A coater's jar hoist draws its oil from an open tank, whose body is a folded trough of 2 mm DC01 sheet, 353 mm long, 220 mm wide and 78 mm high outside, with 2 mm inside radii at its two bends. This part closes the trough at each end, flush with its end and its rim, and must hold 4.5 litres of mineral oil, which stand about 60 mm deep, without a leak. At one end a 6 mm motor deck, level with the rim, butts against the inner face; at two per tank, 60 are needed a year.

This is a plain wall that has to fill the trough's section and seal along three sides. It is laser-cut from DC01 sheet, the trough's own steel, welded in, and powder-coated with the tank.

The blank measures 216 x 76 mm: the trough's width between its walls, and its height above the floor. The two lower corners have a 2 mm radius to follow the bends. Square corners would foul them and hold the plate off the floor.

The oil asks little of it. At 60 mm depth the mean pressure is about 0.26 kPa, so the whole wall carries 0.26 × 216 × 60/1,000 = 3.4 N. The thickness is therefore set by welding: at 2 mm it matches the trough, and both edges of the joint take the same heat.

There are no holes to seal, and the outline is symmetrical, so one blank serves both ends.

The part in build123d (millimetres):

```python
"""Tank bulkhead."""

from build123d import *

Z = Vector(0, 0, 1)
TANK_W = 220
TANK_H = 78
TANK_T = 2
ADD = Mode.ADD


def outline(points, plane=Plane.XY, r=0):
    with BuildSketch(plane) as sketch:
        Polygon(*points, align=None)
        if r:
            fillet(sketch.vertices(), r)
    return sketch.sketch


def block(xs, ys, zs, mode=ADD, r=0):
    """A box; each size is (from, to), or a width about 0. r rounds the upright edges."""
    (x0, x1), (y0, y1), (z0, z1) = (sorted(s) if isinstance(s, tuple) else (-s / 2, s / 2) for s in (xs, ys, zs))
    extrude(outline([(x0, y0), (x1, y0), (x1, y1), (x0, y1)], Plane.XY.offset(z0), r), z1 - z0, dir=Z, mode=mode)


TANK_IN = TANK_W - 2 * TANK_T

with BuildPart() as part:
    block(TANK_IN, (0, TANK_T), (TANK_T, TANK_H))
    fillet(part.edges().filter_by(Axis.Y).group_by(Axis.Z)[0], TANK_T)

result = part.part
```
